This part guides a hand-lifted column holder from inside a slotted tower. We make 300 a year.

Datum: slot centre x 0, cabinet front y 0, valve axis z 0.
- Two upright 12 mm shafts at x ±20, y 95; four bushes, 14 outside × 15 long.
- Slot 12 wide; tower sheet and brushes fill y 77 to 82. Inside, x is free to ±34, between the ends of the tower's screws at y 102.
- The holder's plate has its back at y 68, with M3 screws at x 0, z 40.5 and 82.5.
- A 6 mm valve stem runs along y at x 0, z 0, with a 14 mm hub from y 92 to 109.
- On a rear face at y 112, all M3: gearmotor x 0, z ±24; damper x 17, z 18 and 58; spring tape x 21, z −26.
- An M5 sensor points up at the stem at y 99.
- Three 3.2 mm tubes pass at z 60.5, 3.5 apart.

The column pushes up with 41 N at y 33. The slider must not jam.

Jamming depends on how far apart the bushes sit. The body is 126 mm high, which puts their centres 111 mm apart. The column's push, 62 mm ahead of the shafts, then loads each end with 41 × 62/111 = 23 N, shared by two bushes.

It is milled from 6061 plate and anodised black. The 14 mm seats are bored from both ends, with a 13 mm bore between them that stays clear of the shafts.

Only a 10 mm neck passes the slot, with 1 mm of air each side. It is split into two lengths, because the tubes need the gap between them. An 18 mm hole continues that gap through the body and leaves 4.5 mm of metal beside each shaft bore.

The stem runs in the open below the neck, then through a 6.1 mm bore. A 16 mm pocket from behind clears its hub. The sensor's hole enters from the bottom face, threaded for its first 12 mm, and meets that pocket. All the drives share the rear face.

The model, in build123d:

```python
"""Slider."""

from itertools import product as combinations
from build123d import *

FRONT = (0, -1, 0)
BACK = (0, 1, 0)
DOWN = (0, 0, -1)
UP = (0, 0, 1)
PITCH = {3: 0.5, 4: 0.7, 5: 0.8, 6: 1, 6.35: 0.907, 10: 1, 16: 1.5}  # 6.35 is 1/4-28 UNF; 10 and 16 are fine threads
LEAD_IN = 0.5
SHEET = 2
STEM_D = 6
PLATE_Y = (60, 68)
TUBE_WINDOW_Z = 60.5
SHAFT_D = 12
SHAFT_X = 20
SHAFT_Y = 95
SLIDER_W, SLIDER_Y, SLIDER_Z, NECK_W = 62, (83, 112), (-32.5, 93.5), 10
BUSH = (14, 15)
TAPE_X = 21
DAMPER_AT = (17, 38)
DAMPER_HOLES = 40
MAGNET_Y = 99


def pair(spacing, middle=0):
    return middle - spacing / 2, middle + spacing / 2


def seats(way, x, y, z):
    """Places for screws and fittings whose heads face that way: each combination of the coordinates."""
    rows = [v if isinstance(v, (tuple, list)) else (v,) for v in (x, y, z)]
    return [Location(Plane(point, z_dir=way)) for point in combinations(*rows)]


def within(frames, places):
    return [frame * at for frame in (frames if isinstance(frames, list) else [frames]) for at in places]


def sunk(places, depth):
    return [at * Pos(0, 0, -depth) for at in places]


def behind(places, grip):
    """The far side of a screwed joint, facing the other way."""
    return [at * Rot(180, 0, 0) for at in sunk(places, grip)]


PLATE_SCREWS = seats(FRONT, 0, PLATE_Y[0] + 3, (40.5, 82.5))
GEARMOTOR_SCREWS = seats(BACK, 0, SLIDER_Y[1] + 3, pair(48))
TAPE_SCREW = seats(BACK, TAPE_X, SLIDER_Y[1], -26)
DAMPER_SEAT = Location(Plane((DAMPER_AT[0], SLIDER_Y[1], DAMPER_AT[1]), x_dir=UP, z_dir=BACK))
DAMPER_SCREWS = seats(UP, pair(DAMPER_HOLES), 0, 2)
HALL_SEAT = seats(DOWN, 0, MAGNET_Y, SLIDER_Z[0])


def block(x, y, z, mode=Mode.ADD):
    with Locations((min(x), min(y), min(z))):
        Box(*(abs(b - a) for a, b in (x, y, z)), align=Align.MIN, mode=mode)


def rod(d, start, end, places=(Location(),), mode=Mode.ADD):
    with Locations(*sunk(places, -min(start, end))):
        Cylinder(d / 2, abs(end - start), align=(Align.CENTER, Align.CENTER, Align.MIN), mode=mode)


def drill(places, d, depth=3 * SHEET):
    rod(d, -depth, 0, places, Mode.SUBTRACT)


def bore(places, d, depth):
    """A seat with a lead-in."""
    drill(places, d, depth)
    with Locations(*places):
        Cone(d / 2, d / 2 + LEAD_IN, LEAD_IN, align=(Align.CENTER, Align.CENTER, Align.MAX), mode=Mode.SUBTRACT)


def tap(places, d, depth):
    """A blind thread, drilled two pitches deeper."""
    drill(places, d, depth)
    drill(places, round((d - PITCH[d]) * 20) / 20, depth + 2 * PITCH[d])


SLIDER_BORES = seats(UP, pair(2 * SHAFT_X), SHAFT_Y, SLIDER_Z[1])
BUSHES = SLIDER_BORES + behind(SLIDER_BORES, SLIDER_Z[1] - SLIDER_Z[0])
STEM_AXIS = seats(BACK, 0, SLIDER_Y[1], 0)

with BuildPart() as slider:
    block(pair(SLIDER_W), SLIDER_Y, SLIDER_Z)
    for span in ((STEM_D, TUBE_WINDOW_Z - 12), (TUBE_WINDOW_Z + 12, SLIDER_Z[1])):
        block(pair(NECK_W), (PLATE_Y[1], SLIDER_Y[0]), span)
    drill(seats(BACK, 0, SLIDER_Y[1], TUBE_WINDOW_Z), 18, SLIDER_Y[1] - SLIDER_Y[0])
    drill(SLIDER_BORES, SHAFT_D + 1, SLIDER_Z[1] - SLIDER_Z[0])
    bore(BUSHES, *BUSH)
    drill(STEM_AXIS, STEM_D + 0.1, SLIDER_Y[1] - PLATE_Y[1])
    drill(STEM_AXIS, 16, 20)
    tap(sunk(PLATE_SCREWS, 5), 3, 8)
    tap(sunk(GEARMOTOR_SCREWS, 3) + TAPE_SCREW + within(DAMPER_SEAT, sunk(DAMPER_SCREWS, 2)), 3, 7)
    tap(HALL_SEAT, 5, 12)
    drill(HALL_SEAT, 4.2, -SLIDER_Z[0])

result = slider.part
```
